- Closes an unused cable port of a splice box. The port splits lengthwise; the plug is laid into the lower half and the upper half closes over it.
- Datum: port axis, with distances outward from a plane 0.2 mm outside the retaining groove's inner face, taken at the groove's floor.
- Rubber collar from 6 to 29 mm: 22.3 bore when free, meant to close on a 23 mm plug.
- Retaining groove: 2.4 wide at its floor and 2.8 at the passage, centred at 1 mm, 33 across; the passage beside it is 23.6 across.
- The port ends at 35 mm; its mouth is 24.5 across.
- 100 kPa from inside, water outside, −40 to +65 °C.
- Removed by hand with the box open; 60,000 a year.

At 100 kPa the plug is pushed out with 0.1 × π × 23² / 4 = 42 N. Friction in the rubber should not have to hold that, so a rim 26.2 across and 2 thick lies in the groove. It overlaps the passage by 1.3 mm all round and has about 0.35 mm of play on each side, as the groove widens toward the passage.

The plug is polypropylene, injection moulded as a cup. Its wall, rim and closed end are all 2 mm thick, so it cools evenly. The closed end faces outward and the core leaves through the rim.

The body is 29 long and so supports the collar over its full length. It is 23 across at the rim and loses about 0.25 mm of radius toward the tip, for release from the mould. The collar is therefore squeezed least at its outer end. The tip's edge is rounded by 0.5 so that it does not cut the rubber.

The part in CadQuery (millimetres):

```python
"""Large plug."""

from math import radians, tan
import cadquery as cq

DRAFT = 1
LEAN = tan(radians(DRAFT))
PORTS = [(-34.5, 24.5, 23, 38, 0), (22.5, 19.5, 18, 33, 0), (44.5, 18.5, 16, 32, 3)]
COLLAR_Y = 194
PLUG_Y = 165
PLUG_WALL = 2
PLUG_RIM = 1.6
port = PORTS[0]

_, _, d, _, set_back = port
length = COLLAR_Y - PLUG_Y - set_back
lean = length * LEAN / 2
plug = (
    cq.Workplane("XZ")
    .polyline([
        (d / 2 - PLUG_WALL, 0), (d / 2 + PLUG_RIM, 0), (d / 2 + PLUG_RIM, PLUG_WALL), (d / 2, PLUG_WALL),
        (d / 2 - lean, length), (0, length), (0, length - PLUG_WALL), (d / 2 - PLUG_WALL - lean, length - PLUG_WALL),
    ])
    .close()
    .revolve(360, (0, 0, 0), (0, 1, 0))
    .edges("%CIRCLE")
    .filter(lambda e: e.Center().z > length / 2)
    .fillet(0.5)
)

result = plug
```
